- Two identical collars on a robot's vertical tool shaft limit its travel by meeting urethane buffers.
- Shaft: Ø20 h7, hardened, hollow with a Ø14 bore, and with ball tracks along its surface. Datums are its two ends.
- Lower collar: leaves the lowest 25 mm free for the tool; its stop face is 35 mm above the end and looks up.
- Upper collar: its stop face is 10 mm below the top end and looks down; nothing may stand above the shaft's end.
- Buffers: Ø34 outside, Ø22 inside.
- Load: up to 820 N along the shaft, from drive and load at standstill. The upper collar must not come off even if its grip fails; a round-wire snap ring, 2 mm wire, sits in a groove 3 mm below the shaft's top.
- The upper one passes through a Ø45 hole in the hood.
- Must be removable on site. Visible; indoor air.
- 2,000 a year.

A grip that can be undone and doesn't mark a hardened shaft means a slit clamp. C45 is turned to Ø40 x 10 mm, slit 1 mm wide on one side and chromed, because it shows. Ø40 covers the buffer and still passes the Ø45 hole.

One M4 screw crosses the slit, 15 mm from the axis, with its head partly sunk; the head reaches 21.6 mm from the axis, still inside the Ø45 hole. At about 3 N m it pulls 3.7 kN. With the back of the ring as hinge, each half presses the shaft with twice that, so at a friction of 0.12 the grip is about 1.8 kN against 820 N. A crash at full speed can exceed that and is to be tested.

The top face has a recess Ø24.5 x 2.5 that ends in a 45° cone. On the upper collar this surrounds the snap ring. If the collar slips, the cone meets the wire after about 0.3 mm and wedges it into its groove. The lower collar doesn't use the recess, and its remaining face still bears on the buffer, so one part serves both places.

CAD program (build123d, mm):

```python
"""Stop collar, recess up. z = 0 is its lower face: 25 mm above the shaft's lower end on the lower collar, 10 mm below the top end on the upper one."""

from build123d import *

CLEAR = {3: 3.4, 4: 4.5, 5: 5.5, 6: 6.6}
QUILL_D = 20
STOP_D = 40
STOP_T = 10
SLIT, CLAMP_X, CLAMP_SEAT = 1, 15, 7.5
STOP_RECESS = (24.5, 2.5)  # it ends in a 45 degree seat: a collar that slips wedges the ring into its groove


def spots(face, points):
    flip = -1 if face.z_dir.Z < -0.5 else 1
    return [face.location * Pos(u, flip * v) for u, v in points]


def turned(profile, x=0, mode=Mode.ADD):
    """Revolves (radius, z) points about an upright axis at x."""
    revolve(Face(Wire.make_polygon([(x + r, 0, z) for r, z in profile])), Axis((x, 0, 0), (0, 0, 1)), mode=mode)


def sink(face, points, profile):
    """Cuts a hole of (radius, depth) steps into the face at each point."""
    tool = Solid.revolve(Face(Wire.make_polygon([(0, 0, -profile[0][1]), *((r, 0, -d) for r, d in profile),
                                                 *([(0, 0, -profile[-1][1])] if profile[-1][0] else [])])), 360, Axis.Z)
    add([place * tool for place in spots(face, points)], mode=Mode.SUBTRACT)


def slab(x0, x1, y0, y1, z0, z1):
    return Solid.make_box(x1 - x0, y1 - y0, z1 - z0, Plane((x0, y0, z0)))


CLAMP_FACE = Plane((CLAMP_X, CLAMP_SEAT, STOP_T / 2), (1, 0, 0), (0, 1, 0))
CLAMP_HEAD_D, STOP_EDGE = 7.5, 0.5

bore, rim, c, recess, floor = QUILL_D / 2, STOP_D / 2, STOP_EDGE, STOP_RECESS[0] / 2, STOP_T - STOP_RECESS[1]
with BuildPart() as collar:
    turned([(bore + c, 0), (rim - c, 0), (rim, c), (rim, STOP_T - c), (rim - c, STOP_T), (recess, STOP_T), (recess, floor),
            (bore, floor - (recess - bore)), (bore, c)])
    sink(CLAMP_FACE, [(0, 0)], [(CLAMP_HEAD_D / 2, -12), (CLAMP_HEAD_D / 2, 0), (CLEAR[4] / 2, 0), (CLEAR[4] / 2, CLAMP_SEAT), (2, CLAMP_SEAT), (2, 26)])
    add(slab(0, rim + 1, -SLIT / 2, SLIT / 2, -1, STOP_T + 1), mode=Mode.SUBTRACT)

result = collar.part
```
